- Decorative strip near the foot of a lab machine, carrying the line of trim round a rounded front corner.
- Datum: the point 76 inside both outer wall faces, which are therefore at x = 76 and y = 76. An outside radius of 68 joins them.
- The corner ends at seams: at y = 0 on the first face and x = 0 on the second. The flat strips beyond are 25 high and stop 2 short of the seams.
- The wall is powder-coated steel and must not be drilled.
- No load but a passing hand or cloth; solvent drips, 15 to 35 °C.
- 80 a year, two to a machine.

Nothing loads this strip, so it only has to follow the wall and keep its looks. I cut it from 0.8 mm 5052 aluminium, which rolls easily and anodises, and hold it with transfer tape because the wall stays undrilled.

Its inner face is rolled to 68, the wall's own radius, so the tape touches all the way round. A straight piece of 6 follows at each end and lies flat on the wall. The ends stop 2 short of the seams, like the strips they meet, which leaves an even gap of 4 that hides small errors in the panels. The height is 25, to carry the line on.

The strip is small enough to tumble after rolling, which takes the sharpness off every edge before anodising.

CAD program (build123d, mm):

```python
"""Corner trim."""

from build123d import *

HALF = 356
SEAM, CORNER_R = 280, 68
TRIM_H = 25
TRIM_T = 0.8
TRIM_GAP = 2


def outline(points, plane=Plane.XY):
    """A closed outline; a third number rounds that corner."""
    with BuildSketch(plane) as sketch:
        Polygon(*[p[:2] for p in points], align=None)
        for x, y, radius in (p for p in points if len(p) > 2):
            fillet(sketch.vertices().sort_by_distance((x, y, 0))[0], radius)
    return sketch.sketch


def folded(points, t, plane=Plane.XY):
    """The section of a bent sheet that lies left of the path. A third number is that bend's inside radius, else t."""
    path = [Vector(*p[:2]) for p in points]
    ways = [(b - a).normalized() for a, b in zip(path, path[1:])]
    near, far = [], []
    for point, p, a, b in zip(points, path, ways[:1] + ways, ways + ways[-1:]):
        q = p + Vector(-a.Y - b.Y, a.X + b.X) * (t / (1 + a.dot(b)))
        inside, turn = (point[2] if len(point) > 2 else t), a.cross(b).Z
        near.append((p.X, p.Y, inside + t * (turn > 0)) if abs(turn) > 1e-6 else (p.X, p.Y))
        far.append((q.X, q.Y, inside + t * (turn < 0)) if abs(turn) > 1e-6 else (q.X, q.Y))
    return outline(near + far[::-1], plane)


with BuildPart() as part:
    leg = HALF - SEAM + TRIM_T
    extrude(folded([(leg, TRIM_GAP), (leg, leg, CORNER_R), (TRIM_GAP, leg)], TRIM_T), TRIM_H)

result = part.part
```
